- Ends a conveyor's torque tube so that a clamp coupling can grip it.
- The tube is 38.1 mm outside with a 3.96 mm wall. Its bore is raw, about 30.2 mm, and carries a weld seam or scale. The piece is welded to it.
- The coupling is 100 mm long and 62 mm across, with a 30 mm bore and an 8 mm keyway. Half its length grips this piece; the other half grips the next shaft.
- Key: 8 × 7 × 40 mm with round ends.
- Torque: 160 N m steady, 300 N m in peaks, in both directions.
- Tube and shafts turn at 26 rpm and must run in line.
- The year's need is 80.

A raw bore cannot centre anything, so this piece does not rely on it. Its 29.2 mm spigot, 25 mm long, only finds the bore loosely. The 10 mm collar has the tube's own outside diameter, so tube and end lie in the same V-blocks and are welded in line.

Beyond the collar comes a 29.98 mm journal, 54 mm long. The coupling takes almost 50 mm of it and stays 4.5 mm clear of the collar.

Mild steel welds to the tube without preheating and is strong enough. In a 300 N m peak the journal, reckoned as 26 mm because of its keyway, sees 87 MPa in shear. If the key took everything, it would press with 20 kN on 4 × 32 mm, or 156 MPa. The clamp's friction takes part of that. The piece is turned in one go, then the 4 mm deep keyway is milled.

The model, in build123d:

```python
"""Tube end. Its spigot clears the raw bore; its collar has the tube's size, so that both are welded in line in V-blocks."""

from build123d import *

SHAFT_D, KEY_W, KEY_H, KEY_DEPTH = 30, 8, 7, 4
COUPLING_L = 100


def turned(profile):
    """A piece turned about z from its profile of (radius, z)."""
    with BuildPart() as part:
        with BuildSketch(Plane.XZ):
            Polygon(*profile, align=None)
        revolve(axis=Axis.Z)
    return part.part


KEY_L = 40
TORQUE_TUBE, TUBE_END_L = (38.1, 3.96), 64  # an end's z runs from the tube's end toward its coupling
TUBE_END_KEY = TUBE_END_L + 0.5 - COUPLING_L / 4
TUBE_END = [(0, -25), (13.6, -25), (14.6, -24), (14.6, 0), (TORQUE_TUBE[0] / 2, 0), (TORQUE_TUBE[0] / 2, 10), (SHAFT_D / 2 - 0.01, 10),
            (SHAFT_D / 2 - 0.01, TUBE_END_L - 1), (SHAFT_D / 2 - 1.01, TUBE_END_L), (0, TUBE_END_L)]
KEY_FLOOR = SHAFT_D / 2 - KEY_DEPTH  # from the axis
profile = TUBE_END
keys = [TUBE_END_KEY]

with BuildPart() as part:
    add(turned(profile))
    with BuildSketch(Plane.YZ.offset(KEY_FLOOR)):
        with Locations(*[(0, z) for z in keys]):
            SlotOverall(KEY_L, KEY_W, rotation=90)  # DIN 6885
    extrude(amount=KEY_H, mode=Mode.SUBTRACT)

result = part.part
```
